Each drive sprocket of our tracked robot is clamped by a central screw at the bottom of a round cup. Grit must stay out of the cup, and the sprocket should look like a tank wheel with its hub bolts. The part comes off again when the screw needs service.

With z measured outward from the cup's rim:
- The cup is cast aluminium, bored 18 H7 and 2.5 mm deep. Its rim is 21 mm across, with two notches 5 mm wide and 1.2 deep for a screwdriver.
- Inside are a washer, 12 mm across, and a button head, 7.6 mm across, whose top stands at z 0.7.
- Nothing may pass z 5, or it would stand out beyond the track.

There is no load except vibration and the odd knock. It turns at up to 240 rpm. 4,000 a year.

A press fit needs no extra screw or clip, and the rim's notches already give a place to lever. So this is a domed lid with a skirt, 18.05 mm h7 in the 18 H7 cup. That is 0.011 to 0.05 mm tight: enough against vibration, and still removable.

Die-casting gives the dome, six bolt heads and the centre boss in one shot. Only the skirt is turned afterwards, since a cast surface would not hold that fit. A380 expands with the aluminium cup, so the grip does not change with temperature.

The skirt is 2.2 mm long and stops 0.3 mm above the cup's floor, so the 20.6 mm flange is what seats on the rim. Its edge lies across the notches, where a blade can lift it. The walls are 1.2 mm at the skirt's end and at the crown; toward the skirt the dome thickens to 1.6 mm. Inside, the dome rises to z 2.2, 1.5 mm above the screw's head. Outside, the centre boss ends at z 4.

CAD program (FreeCAD, mm):

```python
"""Hub cap. z from the flange that seats on the sprocket's cup."""

import math

import FreeCAD as App
import Part
from FreeCAD import Vector

CUP_R = 10.5
CUP_BORE = 18
CUP_EDGE = 0.3
CAP_H, CAP_WALL, CAP_BOLT_R, CAP_BOLTS = 3.4, 1.2, 6, 6
CAP_SKIRT, CAP_SKIRT_D = 2.2, CUP_BORE + 0.05  # h7, a light press in the sprocket's H7 cup, made before the sprocket goes on its motor


def dome(top, rim):
    """Centre and radius of the arc that is level at top, on the axis, and ends at rim."""
    drop = top.z - rim.z
    radius = (rim.x**2 + drop**2) / (2 * drop)
    return Vector(0, 0, top.z - radius), radius


def on_dome(centre, radius, x):
    return Vector(x, 0, centre.z + math.sqrt(radius**2 - x**2))


skirt = CAP_SKIRT_D / 2
top = Vector(0, 0, CAP_H)
rim = Vector(CUP_R - 0.25, 0, 1)
under = Vector(0, 0, CAP_H - CAP_WALL)
corner = Vector(skirt - CAP_WALL - 0.1, 0, 0.3)
foot = Vector(skirt - CAP_WALL, 0, -CAP_SKIRT)

outer_centre, outer_r = dome(top, rim)
inner_centre, inner_r = dome(under, corner)

# fillet between the dome's underside and the skirt
fillet_r = 1
down = (foot - corner).normalize()
inward = Vector(down.z, 0, -down.x)
start = corner + inward * fillet_r
q = start - inner_centre
b = q.dot(down)
t = -b - math.sqrt(b**2 - q.dot(q) + (inner_r - fillet_r) ** 2)
fillet_centre = start + down * t
fillet_skirt = corner + down * t
fillet_dome = inner_centre + (fillet_centre - inner_centre) * (inner_r / (inner_r - fillet_r))
fillet_mid = fillet_centre + (corner - fillet_centre).normalize() * fillet_r

outline = Part.makePolygon([
    fillet_skirt,
    foot,
    Vector(skirt - CUP_EDGE, 0, -CAP_SKIRT),
    Vector(skirt, 0, CUP_EDGE - CAP_SKIRT),
    Vector(skirt, 0, 0),
    Vector(CUP_R - 0.2, 0, 0),
    rim,
])
section = Part.Wire(outline.Edges + [
    Part.Arc(rim, on_dome(outer_centre, outer_r, rim.x / 2), top).toShape(),
    Part.LineSegment(top, under).toShape(),
    Part.Arc(under, on_dome(inner_centre, inner_r, fillet_dome.x / 2), fillet_dome).toShape(),
    Part.Arc(fillet_dome, fillet_mid, fillet_skirt).toShape(),
])
cap = Part.Face(section).revolve(Vector(0, 0, 0), Vector(0, 0, 1), 360)

bosses = []
for i in range(CAP_BOLTS):
    a = 2 * math.pi * i / CAP_BOLTS
    bosses.append(Part.makeCone(1, 0.8, 1.4, Vector(CAP_BOLT_R * math.cos(a), CAP_BOLT_R * math.sin(a), CAP_H - 1.3)))
bosses.append(Part.makeCone(1.4, 1.1, 0.9, Vector(0, 0, CAP_H - 0.3)))

result = cap.multiFuse(bosses).removeSplitter()
Part.show(result)
```
